- Closes the top of a bay that holds 200 V drives, under the wet part of a machine. Leaks from above must not get in.
- The opening is 183 front to back and 724 wide, between 50 mm square tubes with level tops and corners rounded to 3.
- M4 threads in the two side tubes: 12 outside the opening, at 25 and 155 from its rear edge.
- Pads welded on the front tube begin 5 ahead of the opening and stand higher than the tube.
- A machine base hangs 30 above the tubes.
- No load but one cable loom tied up underneath, no cables through it. Rarely removed.
- 100 a year.

Almost nothing loads this cover and nothing passes it, so a flat sheet is enough. Folded edges would only get in the way of sealing it to the tubes. I use 1.5 mm stainless 304, because any water that drips on it will stand there.

The sheet is 200 x 768 mm with 3 mm corners, cut by laser. It laps 22 mm onto each side tube, which puts the screws 10 mm from its edge. It laps 13 mm onto the rear tube. At the front only 4 mm is possible: the pads begin at 5, and the sheet stops 1 mm short of them. The tube's rounded corner takes 3 of those 4 mm, so only 1 mm lies on the flat top. A 3 mm weld bead on the pads' side toward the opening would reach 2 mm under the sheet and lift it. So I ask the frame's designer to weld the pads on their other three sides only, and to end the side beads 5 mm short of the face toward the opening.

With so narrow a lap the joint can't rely on metal contact. The sheet is bedded in sealant all round, and four M4 screws in 4.5 mm holes hold it down. At the front 1 mm is too little to bed on, so a fillet of sealant also covers that edge, runs down onto the tube and fills the gap at the pads. The front edge is the place to check for leaks.

The part in build123d (millimetres):

```python
"""Drive box roof, in the machine's coordinates.

x runs forward, and the opening's rear edge is at x = 825; y = 0 is the opening's middle; the tubes' tops are at z = 390.
"""

import itertools
import math
from build123d import *

X, Y, Z = Vector(1, 0, 0), Vector(0, 1, 0), Vector(0, 0, 1)
CUT = Mode.SUBTRACT


def axes(origin, x, z):
    return Location(Plane(origin, x_dir=x, z_dir=z))


def facing(way, spots):
    return [axes(spot, Y if abs(way.X) > 0.5 else X, way) for spot in spots]


def grid(*values):
    return list(itertools.product(*(v if isinstance(v, (tuple, list)) else (v,) for v in values)))


def pair(half, middle=0):
    return middle - half, middle + half


CLEAR = {3: 3.4, 4: 4.5, 5: 5.5, 6: 6.6, 8: 9, 10: 11, 12: 13.5}
COUNTERBORE = {3: 6.5, 4: 8, 5: 10, 6: 11, 8: 15}
PAN_FRONT = 1058
SHEET = 1.5
BEAM = 50
DECK = 390
FRONT_LEG_X = PAN_FRONT - BEAM / 2
PLATE_RAIL_X = 800
BOX_X = (PLATE_RAIL_X + BEAM / 2, FRONT_LEG_X - BEAM / 2)
BOX_DECK_X = (BOX_X[0] - 13, BOX_X[1] + 4)  # it ends 1 short of the front tube's pads, which must have no weld on that side
BOX_DECK_HALF = 384
BOX_ROOF_SEATS = facing(Z, grid((850, 980), pair(374), DECK + SHEET))


def outline(corners):
    """A closed sketch through corners (u, v) or (u, v, radius); a negative radius is a chamfer of that size."""
    spots, turns, edges = [Vector(*corner[:2]) for corner in corners], [], []
    for k, (spot, corner) in enumerate(zip(spots, corners)):
        if len(corner) == 2:
            turns.append([spot])
            continue
        back, on = (spots[k - 1] - spot).normalized(), (spots[(k + 1) % len(spots)] - spot).normalized()
        radius, half = corner[2], math.radians(back.get_angle(on)) / 2
        run = radius / math.tan(half)
        crown = spot + (back + on).normalized() * (radius / math.sin(half) - radius)
        turns.append([spot + back * run, crown, spot + on * run] if radius > 0 else [spot - back * radius, spot - on * radius])
    for k, turn in enumerate(turns):
        if (turns[k - 1][-1] - turn[0]).length > 1e-6:
            edges.append(Edge.make_line(turns[k - 1][-1], turn[0]))
        if len(turn) > 1:
            edges.append(Edge.make_three_point_arc(*turn) if len(turn) == 3 else Edge.make_line(*turn))
    return Face(Wire(edges))


def oblong(us, vs, radius=0):
    corners = (us[0], vs[0]), (us[1], vs[0]), (us[1], vs[1]), (us[0], vs[1])
    return outline([(*corner, radius) if radius else corner for corner in corners])


def prism(axis, span, sketch, mode=Mode.ADD):
    """A sketch extruded along an axis. Its u and v are y, z along X; x, z along Y; x, y along Z."""
    plane = Plane.YZ if axis is X else Plane.XZ if axis is Y else Plane.XY
    add(extrude(Pos(axis * min(span)) * (plane * sketch), abs(span[1] - span[0]), dir=axis, mode=Mode.PRIVATE), mode=mode)


def turned(profile, axis=Z, mode=Mode.ADD):
    """A profile of (radius, place along the axis), revolved."""
    body = revolve(Plane.XZ * outline(profile), Axis.Z, mode=Mode.PRIVATE)
    add(body if axis is Z else axes((0, 0, 0), Y, X) * body, mode=mode)


def barrel(d, span, bore=0, axis=Z, mode=Mode.ADD):
    turned([(bore / 2, span[0]), (d / 2, span[0]), (d / 2, span[1]), (bore / 2, span[1])], axis, mode)


def pegs(places, d, span, mode=Mode.ADD):
    with Locations(*places):
        barrel(d, span, mode=mode)


def drill(seats, d, depth):
    pegs(seats, d, (-depth, 0), CUT)


def clear(seats, thread, depth, sunk=0):
    """Clearance holes, counterbored if the heads lie sunk below the face."""
    drill(seats, CLEAR[thread], depth)
    if sunk:
        pegs(seats, COUNTERBORE[thread], (0, sunk), CUT)


with BuildPart() as roof:
    prism(Z, (DECK, DECK + SHEET), oblong(BOX_DECK_X, pair(BOX_DECK_HALF), 3))
    clear(BOX_ROOF_SEATS, 4, SHEET)

result = roof.part
```
